- Keeps fingers and loose cables out of a toothed belt drive that hangs under a plate.
- Datum: the plate's underside, at the large pulley's axis. The small pulley is 87.1 mm away.
- Pulley flanges: 66.9 and 51 mm across. The pulleys' lower faces are 33 mm down. The 15 mm belt runs from 15.5 to 30.5 mm down.
- The motor's 5 mm mounting plate slides along the underside to set the belt. Its screws sit 55 mm to either side of the small pulley's axis.
- Two screw heads stand under the plate, at these places from the datum with x towards the small pulley and z up: an M8 head, 13 mm across and 8 mm high, at x 27.9, y -37.8; an M6 head, 10 mm across and 6 mm high, at x 4.2, y 37.4.
- Cables cross 45 mm below the plate.
- The guard comes off from below for belt work.
- Load: a hand's push. Up to 1,600 rpm.
- Yearly need: 50.

A tub that follows the belt's outline takes the least room. It has two round ends and straight sides, with walls and floor of 2.5 mm. With the belt set, the inside clears the pulley flanges by 2.3 mm all round and their lower faces by 4 mm. The floor's underside is 39.5 mm down, above the cables.

The rim stops 2 mm below the plate. It dips to 9 mm only under the motor plate and the two screw heads, with 2 mm left round each. The motor plate needs 5 mm of that and the M8 screw head 8 mm, and the belt still lies 6.5 mm inside the tub. The motor plate is a 66 mm square, turned 35° to the belt's line, with a 28 x 130 mm bar across the belt; the dip follows that outline.

A level rim at 9 mm would be plainer, but it wouldn't keep fingers out. Away from the motor plate the gap would be 9 mm high, enough for a fingertip, and the pulley flanges turn only 4.8 mm in from the tub's outside; ISO 13857 asks for 80 mm behind such a slot. With the dips, and the belt set, no gap is over 4 mm, and behind a 4 mm slot it asks for only 2 mm.

Two 14 mm posts stand halfway along, against the outside of the tub's wall, and reach up to the plate. Each takes an M4 screw from below, sunk deep so that only 4 mm is clamped and a short screw will do.

I print it in PA12 powder: at 50 a year a mould isn't worth making, and the deep screw pockets come for free.

The model, in OpenSCAD:

```openscad
// Belt guard. Hangs under z = 0 and keeps fingers and cables from the belt.

$fn = 192;
eps = 0.01;

CLEARANCE = 4.5;  // M4, ISO 273, medium
COUNTERBORE = 8;

FRAME_Z = 434;
BELT_SPAN = 87.1;
PULLEY_Z = FRAME_Z - 33;
SCREW_PULLEY = 40;  // teeth
SERVO_PULLEY = 30;
BELT_GUARD_SCREWS = [for (y = [-40, 40]) [BELT_SPAN / 2, y]];

function tip_d(teeth) = round(10 * (5 * teeth / PI - 1.14)) / 10;

floor_z = PULLEY_Z - FRAME_Z - 6.5;
radii = [for (teeth = [SCREW_PULLEY, SERVO_PULLEY]) tip_d(teeth) / 2 + 7];
wall = 2.5;
top_z = -2;

// The outline round two circles of those radii, one on the origin and one further along x.
module round_two(span, near, far) {
    hull() {
        circle(near);
        translate([span, 0]) circle(far);
    }
}

module rounded_rectangle(size, r) {
    offset(r = r) square([size.x - 2 * r, size.y - 2 * r], center = true);
}

// the motor plate and the two screw heads, with 2 mm round each
module dips() {
    translate([BELT_SPAN, 0]) {
        rotate(-35) rounded_rectangle([70, 70], 8);
        rounded_rectangle([32, 134], 10);
    }
    translate([27.9, -37.8]) circle(8.5);
    translate([4.2, 37.4]) circle(7);
}

module at_screws() {
    for (p = BELT_GUARD_SCREWS) translate([p.x, p.y, floor_z]) children();
}

difference() {
    union() {
        difference() {
            translate([0, 0, floor_z])
                linear_extrude(top_z - floor_z)
                    round_two(BELT_SPAN, radii[0], radii[1]);
            translate([0, 0, -9]) linear_extrude(9) dips();
        }
        at_screws() cylinder(d = 14, h = -floor_z);
    }

    translate([0, 0, floor_z + wall])
        linear_extrude(top_z - floor_z - wall + eps)
            round_two(BELT_SPAN, radii[0] - wall, radii[1] - wall);

    // Clearance holes, counterbored from below.
    at_screws() translate([0, 0, -eps]) {
        cylinder(d = CLEARANCE, h = -floor_z + 2 * eps);
        cylinder(d = COUNTERBORE, h = -floor_z - 4 + eps);
    }
}
```
